Two facing halves close the magnetic path of a 60 kHz transformer. Design the plain one; the same blank, with its post shortened later, must serve as the other. Peak flux is 38 µWb, and no section may pass 0.3 T.

Datum is the coil's axis and the inner face of the half's back. The coil former has a 14 mm bore, is 26.7 mm in diameter and 11.2 mm high, shared equally between the two halves. Leads and two webs must pass at the ±x sides: each web starts at the bore, which runs on down through it, and widens from (6.6, ±2.8) through (7.3, ±3.4) to (10.1, ±8.9). Pin rails begin at x ±11.3. The board allows 36 mm along y, and 5 mm below the datum.

Volume is 300,000 a year of each half.

At 60 kHz the core has to be MnZn ferrite, and a ferrite shape is pressed and sintered. So everything is drawn along one pressing direction, without undercuts. Only the leg and post faces are ground.

The post is 13.5 mm, which clears the bore by 0.25 mm a side and runs at 38 µWb / 143 mm² = 0.27 T. The back is 4.55 mm thick; where it leaves the post it offers about 138 mm², also under 0.3 T. The two legs have some 160 mm² together.

The window is 27.5 mm across and 5.75 mm deep, so the former fits with 0.4 mm round it. The back narrows beside the post to let the webs and leads through. Outside it is 32 × 22 mm, 0.3 mm short of the rails. Each leg has a shallow recess 11.6 mm wide. Outer corners are rounded and the back's edge is chamfered 0.3 mm against chipping.

The model, in FreeCAD:

```python
"""Core half. The outside of its back lies on z = 0, so the brief's datum is at z = BACK; stock is what the grinder takes off legs and post."""

from math import sqrt
import FreeCAD as App
import Part
from FreeCAD import Vector

CORE_LENGTH = 32
CORE_DEPTH = 22
HALF_HEIGHT = 10.3
CORE_CORNER, CORE_EDGE = 0.5, 0.3
POST_D, WINDOW_D, WINDOW_HEIGHT, LEG_OPENING = 13.5, 27.5, 11.5, 19
WAIST = [(5.6, 2.6), (7, 3.6)]  # corners of the bow-tie back beside the post
CLIP_WIDTH, CLIP_DEPTH = 11.6, 0.4  # recess in each leg
BACK = HALF_HEIGHT - WINDOW_HEIGHT / 2
LEG_X = sqrt(WINDOW_D**2 - LEG_OPENING**2) / 2


def both_sides(points):
    """An outline from its points on the +y side and their mirror images."""
    return [*reversed(points), *[(x, -y) for x, y in points]]


def core_blank(height):
    blank = Part.makeBox(CORE_DEPTH, CORE_LENGTH, height, Vector(-CORE_DEPTH / 2, -CORE_LENGTH / 2, 0))
    for y in (-CORE_LENGTH / 2, CORE_LENGTH / 2):
        blank = blank.cut(Part.makeBox(CLIP_WIDTH, 2 * CLIP_DEPTH, height, Vector(-CLIP_WIDTH / 2, y - CLIP_DEPTH, 0)))

    outline = both_sides([*WAIST, (LEG_X, LEG_OPENING / 2), (CORE_DEPTH, LEG_OPENING / 2)])
    points = [Vector(x, y, 0) for x, y in outline]
    opening = Part.Face(Part.makePolygon(points + points[:1])).extrude(Vector(0, 0, height))
    # the post bulges into the opening; its seam is turned to +y, clear of the opening
    post = Part.makeCylinder(POST_D / 2, height).rotated(Vector(0, 0, 0), Vector(0, 0, 1), 90)
    opening = opening.cut(post)
    for angle in (0, 180):
        blank = blank.cut(opening.rotated(Vector(0, 0, 0), Vector(0, 0, 1), angle))

    # upright edges on the two long sides
    corners = [
        e for e in blank.Edges
        if abs(abs(e.CenterOfMass.x) - CORE_DEPTH / 2) < 1e-5 and abs(e.CenterOfMass.z - height / 2) < 1e-5
    ]
    return blank.makeFillet(CORE_CORNER, corners)


gap = 0
stock = 0

core = core_blank(HALF_HEIGHT + stock)
core = core.makeChamfer(CORE_EDGE, [e for e in core.Edges if abs(e.CenterOfMass.z) < 1e-5])
core = core.cut(Part.makeCylinder(WINDOW_D / 2, HALF_HEIGHT, Vector(0, 0, BACK)))
core = core.fuse(Part.makeCylinder(POST_D / 2, WINDOW_HEIGHT / 2 + stock - gap, Vector(0, 0, BACK)))

result = core
Part.show(result)
```
